Two side plates carry the mechanism of a prosthetic hand; I would like one drawing for both. Measure from the hand's midline (palm side positive) and downward from the underside of the base disc.

The plates bolt to the two faces of a block that reaches 6.85 mm down. M3 screws sit at ±5.5, 3.45 down, and 2 mm dowels at ±10, 3.45 down.

| Carries | Across | Down |
|---|---|---|
| 5 mm finger pin, ground to 4.96 | −13 | 59.25 |
| 5 mm thumb pin, ground to 4.96 | 19 | 39.25 |
| 8 mm bush of the spring shaft | 3 | 20.25 |
| 6 mm spring pillar, its 5.03 mm seat pressed into the 5 mm hole of one plate only | 16.5 | 30.0 |
| M2 guard screws | −9.5 and 7.5 | 31.25 and 38.25 |

Someone leaning on the hand puts 100 N sideways on the finger pin. The pins must turn freely through both plates. Damp and sweat get in. We need 400 a year.

Sideways load decides the thickness. If one plate takes all 100 N, the moment at the block's edge is 100 × 52.4 = 5240 N mm. A section 25 × 4 mm then sees 79 MPa, which 6061-T6 carries easily at low weight. Anodising protects it from sweat.

The outline is cut from 4 mm plate. It is 25 mm wide at the block and runs in smooth hollows to bosses of 5.5 mm radius round the pins and the pillar, which leaves 3 mm of metal round each 5 mm hole. A 10 mm sight hole is cut with it.

All other holes are drilled, reamed or tapped in one jig, so any two plates line up and the long pins run free. The dowel holes are held to a 0.04 mm position zone, while the screws get 3.4 mm clearance and only clamp. The block's dowel holes have the same zone, so the two pitches can differ by 0.08 mm, but two round 2.04 mm holes on 2 mm dowels would take up only about 0.03 mm, and some plates would not go on. So the dowel hole on the palm side is a slot 2.04 mm wide and 2.2 mm long, with its length across the plate. It gives its dowel 0.1 mm each way, and is milled with the plate still in the jig.

Both plates have every hole. The pillar's stays empty in one of them, which costs less than a second drawing.

CAD program (CadQuery, mm):

```python
"""Frame plate. x runs across the hand, palm side positive, and y runs up; y = 0 lies 11.75 above the underside of the base disc."""

import math
import cadquery as cq

RUN = 0.04  # play of running fits
SIDE_PLAY = 0.1
SMALL_CLEAR = 3.4
PLATE_T = 2.5
PLATE_TOP = -9.25
FRAME_T = 4
FRAME_W, FRAME_CORNER_R = 25, 2
FRAME_SCREW_X, FRAME_DOWEL_X, FRAME_SCREW_HEIGHT = 5.5, 10, -15.2
FRAME_DOWEL_D = 2
DOWEL_SLOT_L = 2.2  # one dowel hole is a slot, as the pitches of plate and block can differ by 0.08
WALL_BOSS_R = 5.5
SIGHT_HOLE = (-2, -52)
SIGHT_HOLE_D = 10
PLATE_FOOT = PLATE_TOP - PLATE_T
FINGER_PIVOT = cq.Vector(-13, -71)
THUMB_PIVOT = cq.Vector(19, -51)
ROTOR_PIVOT = cq.Vector(3, -32)
PIN_D = 5
SHAFT_LINER_D = 8
ARBOR_D, ARBOR_SLIT, ARBOR_CORNER_R = 9, 1, 1.5
SPACER_D = 8
SPIRAL_T = 0.9
SPIRAL_GAP = 0.15
SPIRAL_HALF_TURNS = 14
SPIRAL_PLAY = 0.1
PILLAR_D = 6
PILLAR_SEAT_D = 5
PILLAR_ALONG = 14
GUARD_SCREWS = [(-9.5, -43), (7.5, -50)]
GUARD_THREAD = 2


def toward(angle, length=1):
    return cq.Vector(length * math.cos(math.radians(angle)), length * math.sin(math.radians(angle)))


def circle(at, radius):
    return (at.x, at.y, radius)


def heading(a, b):
    """Direction of the line that leaves circle a and meets circle b."""
    dx, dy = b[0] - a[0], b[1] - a[1]
    return math.degrees(math.atan2(dy, dx) + math.asin((a[2] - b[2]) / math.hypot(dx, dy)))


def outline(circles):
    """The closed wire of a taut band round the circles; it passes inside those of negative radius."""
    ways = [heading(a, b) for a, b in zip(circles, circles[1:] + circles[:1])]

    def on(c, way):
        point = cq.Vector(c[0], c[1]) + toward(way - 90, c[2])
        return point.x, point.y

    band = cq.Workplane("XY").moveTo(*on(circles[-1], ways[-1]))
    for k, c in enumerate(circles):
        band = band.lineTo(*on(c, ways[k - 1])).tangentArcPoint(on(c, ways[k]), relative=False)
    return band.close()


TANG_R = ARBOR_CORNER_R + ARBOR_SLIT / 2
ARBOR_CORNER = cq.Vector(TANG_R, math.sqrt(ARBOR_D**2 / 4 - TANG_R**2) - ARBOR_CORNER_R)  # the centre of the slit's rounded edge
SPIRAL_OFF = SPIRAL_T / 2 + SPIRAL_PLAY  # from what the strip lies on to its middle
SPIRAL_OUTER_R = ARBOR_CORNER.Length + TANG_R + SPIRAL_HALF_TURNS * (SPIRAL_T + SPIRAL_GAP) / 2

# The pillar lies against the straight run of the spiral from its last turn to the hook
PILLAR_WAY = heading(circle(ROTOR_PIVOT, -SPIRAL_OUTER_R), circle(THUMB_PIVOT, -SPACER_D / 2 - SPIRAL_OFF))
PILLAR_AT = ROTOR_PIVOT + toward(PILLAR_WAY, PILLAR_ALONG) + toward(PILLAR_WAY + 90, SPIRAL_OUTER_R - PILLAR_D / 2 - SPIRAL_OFF)
FRAME_SCREWS, FRAME_DOWELS = ([cq.Vector(side * x, FRAME_SCREW_HEIGHT) for side in (-1, 1)] for x in (FRAME_SCREW_X, FRAME_DOWEL_X))
FRAME_CORNERS = [(side * (FRAME_W / 2 - FRAME_CORNER_R), PLATE_FOOT - SIDE_PLAY - FRAME_CORNER_R, FRAME_CORNER_R) for side in (-1, 1)]
FRAME_OUTLINE = [FRAME_CORNERS[0], (-22.5, -24, -10), circle(FINGER_PIVOT, WALL_BOSS_R), (-2, -66, -4.5), circle(THUMB_PIVOT, WALL_BOSS_R),
                 circle(PILLAR_AT, WALL_BOSS_R), (22.5, -22, -10), FRAME_CORNERS[1]]
FRAME_SEATS = [(PIN_D, [FINGER_PIVOT, THUMB_PIVOT]), (SHAFT_LINER_D, [ROTOR_PIVOT]), (PILLAR_SEAT_D, [PILLAR_AT]), (FRAME_DOWEL_D + RUN, FRAME_DOWELS[:1])]

plate = (
    outline(FRAME_OUTLINE)
    .extrude(FRAME_T)
    .faces(">Z")
    .workplane(origin=(0, 0, FRAME_T))
    .pushPoints([SIGHT_HOLE])
    .hole(SIGHT_HOLE_D)
)

# The palm side's dowel hole, which is longer across the plate
plate = plate.pushPoints(FRAME_DOWELS[1:]).slot2D(DOWEL_SLOT_L, FRAME_DOWEL_D + RUN).cutThruAll()

for diameter, points in [*FRAME_SEATS, (SMALL_CLEAR, FRAME_SCREWS), (GUARD_THREAD, GUARD_SCREWS)]:
    plate = plate.pushPoints(points).hole(diameter)

result = plate
```
